In a prosthetic finger's drive, a roller clutch holds the tendon's load when the motor is off, and this part is its fixed outer track. It sits in an aluminium housing with a 12.00 mm bore, which ends at a shoulder; 6.4 mm of the bore's length is free. Inside, rollers 2 mm across and 3.8 mm long stand with their centres 3.75 mm from the axis. Two at a time wedge between the track and flats on a cam, at a wedge angle of 8°. The held torque reaches 0.9 N m, in either direction, and the track must not turn in the housing. It runs in thin oil. Ninety a year are needed.

Wedging multiplies the load. Each of two rollers carries 0.9 / (2 × 0.00475) = 95 N along the track, and 95 / tan 4° = 1.36 kN across it. On a 3.8 mm line that is about 3200 MPa of contact pressure, which only a fully hardened bearing steel stands. The ring is therefore 100Cr6 at 60 HRC.

It is turned soft, hardened, and then ground on race and seat, since hardening distorts so thin a ring. The race is 9.5 mm, the rollers' centre circle plus their diameter. The width of 4 mm covers the whole roller.

The outside is 12.03 mm, a press fit with a tapered lead-in at the end that enters first. The housing backs the 1.27 mm wall. The rollers also push the ring into its seat with 2.7 kN, so a friction of 0.06 there already holds 0.9 N m, and no key is needed.

The model, in CadQuery:

```python
"""Clutch ring.

Z is the ring's axis and points into the housing; the bore's shoulder is at Z = 10.4, where the tapered end rests.
"""

import cadquery as cq

PRESS = 0.03
CLUTCH_X, CLUTCH_W, RACE_D, RING_D = 6.4, 4, 9.5, 12

# (diameter, z)
RING_PROFILE = [(RACE_D, CLUTCH_X), (RING_D + PRESS, CLUTCH_X), (RING_D + PRESS, CLUTCH_X + CLUTCH_W - 0.4), (RING_D - 0.4, CLUTCH_X + CLUTCH_W),
                (RACE_D, CLUTCH_X + CLUTCH_W)]

result = (
    cq.Workplane("XZ")
    .polyline([(d / 2, z) for d, z in RING_PROFILE])
    .close()
    .revolve(360, (0, 0, 0), (0, 1, 0))
)
```
